A cabinet door is stopped at 100° by a flat stay, which swings on a screw under the cabinet's top rail. This part holds that screw.

- Rail: 30 mm square steel tube, wall 2 mm; the pivot lies on its centreline.
- Screw: shoulder screw from below, shoulder 8 mm in diameter and 8 mm long, thread M6, 11 mm long. Its shoulder must seat 21.5 mm below the rail.
- Load: a push of 100 N on the edge of the open door pulls sideways on the stay with about 530 N, 5 mm below the seat.
- The cage is welded and painted.
- 80 pieces a year, two to a machine.

The rail's wall is too thin for a thread that is pulled sideways, and the stay has to hang 21.5 mm lower anyway. A plain round boss does both jobs. I turn it from 16 mm S235 bar: faced, drilled, tapped M6 and parted off at 21.5 mm, then welded under the rail.

Sixteen millimetres leave room for the weld on the 30 mm rail and give the 8 mm shoulder a broad seat. At the weld the pull has a lever of 26.5 mm: 530 N makes 14 N m. The section, with its 6 mm hole, has a modulus of 394 mm³, so the stress is 36 MPa. The thread runs right through, which is simpler to tap than a blind hole, and the screw uses 11 mm of it.

The model, in FreeCAD:

```python
"""Stay boss."""

import FreeCAD as App
import Part
from FreeCAD import Vector

HEIGHT = 1800
SHEET = 1.5
HINGE_Z = (1000, 1715)
KNUCKLE_H = 20
STAY_BOSS_D = 16
STAY_PIN = (8, 8, 11)
STAY_BAR_Z = HINGE_Z[1] + KNUCKLE_H
STAY_Z = STAY_BAR_Z + STAY_PIN[1] / 2
TUBE = 30
TOP_RAIL_Z = HEIGHT - SHEET - TUBE / 2


def ring(outer, inner, a, b):
    base = Vector(0, 0, a)
    return Part.makeCylinder(outer / 2, b - a, base).cut(
        Part.makeCylinder(inner / 2, b - a, base)
    )


result = ring(STAY_BOSS_D, 6, 0, TOP_RAIL_Z - TUBE / 2 - STAY_Z - STAY_PIN[1])
Part.show(result)
```
